This piece anchors six guitar strings and passes their vibration to a thin soundboard arched across to 12 m radius. Take the soundboard's crest, midway between the string pins, as datum. The pins stand in a row, 11.44 mm apart; they have a 3 degree included taper, 5.4 mm across under a collar that stays 1.2 mm clear of the surface. A saddle 74 mm long and 3.2 thick, the upright corners of its ends rounded to 1.5 mm, stands 12.3 mm nearer the neck, turned 3 degrees so that its treble end is farther forward, with its foot 3 mm above the datum. It must press in without glue and come out for adjustment. Strings up to 1.35 mm thick rise from the pins to its top, 13 mm up, and pull 845 N towards the neck. The plane of the fret tops passes 9.3 mm above the datum, and the fingerboard is crowned to a radius of 406 mm. Extra weight here costs loudness. 400 a year.

Everything hangs on the glue joint, so I start with the foot: 162 x 30 mm, hollowed to the 12 m arch. Shear is 845/4,860 = 0.17 MPa, and the length spreads the strings' roll across the soundboard.

Rosewood is hard enough for the pins. The middle is 9 mm high, just under the fret plane, and crowned to 406 mm. Past 58 mm from the centre the wings are down to 3.5 mm above the datum, which saves weight.

The saddle slot is 3.18 mm wide, 0.02 less than the saddle, for a push fit, and 6 mm deep at the middle. Turning it brings its treble end close to the front edge, where just over 3 mm of wall remains; that is the spot to watch. Pin holes are tapered to match the pins. From each, a ramp 2 mm wide and 3 deep leads the string up towards the saddle. Where the ramp meets the hole, the string bends by some 50 to 60 degrees; a sharp corner would kink it there, so the corner is rounded to 1 mm. The bridge is routed from above, then hollowed from below.

CAD program (FreeCAD, mm):

```python
"""Bridge."""

import math
import FreeCAD as App
import Part
from FreeCAD import Vector

OUTLINE = [(32, 320, 9), (0, 115, 68), (0, 185, 48), (49, 69, -58), (27, 95, 26), (0, 81, 72), (0, 150, 15)]
TOP_R = 12000
SCALE = 647.7
JOINT_FRET = 12
BOARD_R = 406
BRIDGE_Y, BRIDGE_L, BRIDGE_W, BRIDGE_H, WING_T, WING_X = 4, 162, 30, 9, 3.5, (41, 58)
SADDLE_L = 74
SADDLE_T = 3.2
SADDLE_FLOOR = 3
SETBACK = 3.5
SADDLE_ANGLE = 3
PIN_Y = 152.5
PIN_D = 5.4
PIN_TAPER = 3
PIN_L = 22
PIN_PROUD = 1.2  # its collar stands clear, so that the taper seats in a hole 0.06 over size
RAMP_W, RAMP_H, RAMP_END = 2, 3, 5  # string ramps: width, depth at the pin hole, where they run out behind the saddle
RAMP_ROUND = 1  # of the corner where a ramp meets its pin hole
SPREAD = 57.2
PUSH_FIT = 0.02


def tan(degrees):
    return math.tan(math.radians(degrees))


def sag(x, radius=BOARD_R):
    return radius - math.sqrt(radius**2 - x**2)


def body_length():
    """The length of the body, along the straights and arcs of its outline."""
    y, way = 0, 0
    for straight, radius, angle in OUTLINE:
        turned = way + math.radians(angle)
        y += straight * math.sin(way)
        y += math.copysign(radius, angle) * (math.cos(way) - math.cos(turned))
        way = turned
    return y


BODY_L = body_length()
NUT_Y = SCALE * (1 - 2 ** (-JOINT_FRET / 12))
STRING_AT = [k / 5 - 0.5 for k in range(6)]
PIN_AT = [(SPREAD * k, 0) for k in STRING_AT]
SADDLE_Y = BODY_L + NUT_Y - SCALE - SETBACK - PIN_Y


def bridge_profile():
    def at(x, z):
        return Vector(x, BRIDGE_Y - BRIDGE_W / 2, z)

    end_x, end_z = BRIDGE_L / 2, -sag(BRIDGE_L / 2, TOP_R)
    crown = (WING_X[0], BRIDGE_H - sag(WING_X[0]))
    # the arc from wing to crown leaves the wing at a tangent
    run, rise = WING_X[1] - crown[0], crown[1] - WING_T
    half = math.hypot(run, rise) / 2
    middle = (WING_X[1] - half, WING_T + half * math.tan(math.atan2(rise, run) / 2))
    curves = [
        Part.Arc(at(-end_x, end_z), at(0, 0), at(end_x, end_z)),
        Part.LineSegment(at(end_x, end_z), at(end_x, WING_T)),
        Part.LineSegment(at(end_x, WING_T), at(WING_X[1], WING_T)),
        Part.Arc(at(WING_X[1], WING_T), at(*middle), at(*crown)),
        Part.Arc(at(*crown), at(0, BRIDGE_H), at(-crown[0], crown[1])),
        Part.Arc(at(-crown[0], crown[1]), at(-middle[0], middle[1]), at(-WING_X[1], WING_T)),
        Part.LineSegment(at(-WING_X[1], WING_T), at(-end_x, WING_T)),
        Part.LineSegment(at(-end_x, WING_T), at(-end_x, end_z)),
    ]
    return Part.Face(Part.Wire([curve.toShape() for curve in curves]))


def slot(length, width, height, placement):
    """A round-ended bar, long in x and centred on the placement, rising in z."""
    r = width / 2
    a = length / 2 - r
    curves = [
        Part.LineSegment(Vector(-a, -r, 0), Vector(a, -r, 0)),
        Part.Arc(Vector(a, -r, 0), Vector(a + r, 0, 0), Vector(a, r, 0)),
        Part.LineSegment(Vector(a, r, 0), Vector(-a, r, 0)),
        Part.Arc(Vector(-a, r, 0), Vector(-a - r, 0, 0), Vector(-a, -r, 0)),
    ]
    bar = Part.Face(Part.Wire([curve.toShape() for curve in curves])).extrude(Vector(0, 0, height))
    bar.Placement = placement
    return bar


def collar_z(x):
    return BRIDGE_H - sag(x) + PIN_PROUD


def pin_r(depth):
    return PIN_D / 2 - depth * tan(PIN_TAPER / 2)


def ramp(x):
    """A string's ramp, as (y, z): its foot at the pin hole's wall, and where it runs out behind the saddle."""
    face = BRIDGE_H - sag(x)
    return (pin_r(PIN_PROUD + RAMP_H), face - RAMP_H), (SADDLE_Y + x * tan(SADDLE_ANGLE) - RAMP_END, face)


bridge = bridge_profile().extrude(Vector(0, BRIDGE_W, 0))

saddle_slot = slot(
    SADDLE_L + 0.2,
    SADDLE_T - PUSH_FIT,
    BRIDGE_H,
    App.Placement(Vector(0, SADDLE_Y, SADDLE_FLOOR), App.Rotation(Vector(0, 0, 1), SADDLE_ANGLE)),
)
bridge = bridge.cut(saddle_slot)

for x, y in PIN_AT:  # seats for standard 3 degree bridge pins
    seat = Part.makeCone(PIN_D / 2, pin_r(PIN_L), PIN_L, Vector(x, y, collar_z(x)), Vector(0, 0, -1))
    foot, end = ramp(x)
    run = end[0] - foot[0]
    corner = Vector(x, foot[0], foot[1])
    # x square to the ramp, z up along it
    along = App.Rotation(Vector(0, -RAMP_H, run), Vector(1, 0, 0), Vector(0, run, RAMP_H), "ZXY")
    groove = slot(
        2 * RAMP_H,
        RAMP_W,
        math.hypot(run, RAMP_H) + 2,
        App.Placement(corner + along.multVec(Vector(RAMP_H, 0, -1)), along),
    )
    bridge = bridge.cut(seat).cut(groove)
    # the string bends over this edge
    edge = min(bridge.Edges, key=lambda e: e.CenterOfMass.distanceToPoint(corner))
    bridge = bridge.makeFillet(RAMP_ROUND, [edge])

result = bridge
Part.show(result)
```
